Each arm of a lathe steady rest swings through 33 degrees on a hardened pin of 34.98 mm, and two of these parts, one from each side, carry it with up to 38 kN apiece. The hub has a ground bore of 42 mm, 23.5 mm deep, below a recess of 54.6 mm diameter and 1.9 mm depth; an O-ring of 2.5 mm cord must find a seat in that recess, and a fixed plate stands 0.2 mm from the hub's face. Oil comes through the pin, the part must not turn in the hub, and 800 are needed a year.

Slow swinging under high load suits phosphor bronze. With its lead-ins the bore bears over 23.5 mm, so 38 kN gives 38,000/(35 x 23.5) = 46 MPa.

The outside is 42.05 mm, a press of 0.05 mm in the hub. That closes the bore by about 0.04 mm, so I turn it to 35.06 mm, and about 0.04 mm of running play is left on the pin. It needs no sizing after pressing. Bore and seat are turned in one chucking, which keeps them concentric.

A flange of 48 x 2 mm lies in the recess and stands 0.1 mm out of it. It meets the fixed plate before the steel hub can, and the O-ring sits round its rim. The body ends 0.5 mm short of the bore's floor, so the flange always seats.

The part in FreeCAD (millimetres):

```python
"""Pivot bush. Down from the underside of its flange."""

import FreeCAD as App
import Part
from FreeCAD import Vector

LEAD_IN = 0.5
PIVOT_D = 35
PIN_PLAY = 0.02
BUSH_D, BUSH_L, BUSH_FLANGE_D, BUSH_FLANGE_T, BUSH_PRESS, BUSH_PLAY = 42, 25, 48, 2, 0.05, 0.04
BUSH_CLOSURE = 0.04
BUSH_BORE_D = PIVOT_D - PIN_PLAY + BUSH_PLAY + BUSH_CLOSURE


def revolved(*profile):
    """A round body from (diameter, z) corners."""
    points = [Vector(d / 2, 0, z) for d, z in profile]
    section = Part.Face(Part.makePolygon(points + points[:1]))
    return section.revolve(Vector(0, 0, 0), Vector(0, 0, 1), 360)


d, bore, end = BUSH_D + BUSH_PRESS, BUSH_BORE_D, BUSH_FLANGE_T - BUSH_L
bush = revolved((bore + 2, BUSH_FLANGE_T), (BUSH_FLANGE_D, BUSH_FLANGE_T), (BUSH_FLANGE_D, 0), (d, 0), (d, end + LEAD_IN), (d - 1, end), (bore + 1, end),
                (bore, end + LEAD_IN), (bore, BUSH_FLANGE_T - 1))

result = bush
Part.show(result)
```
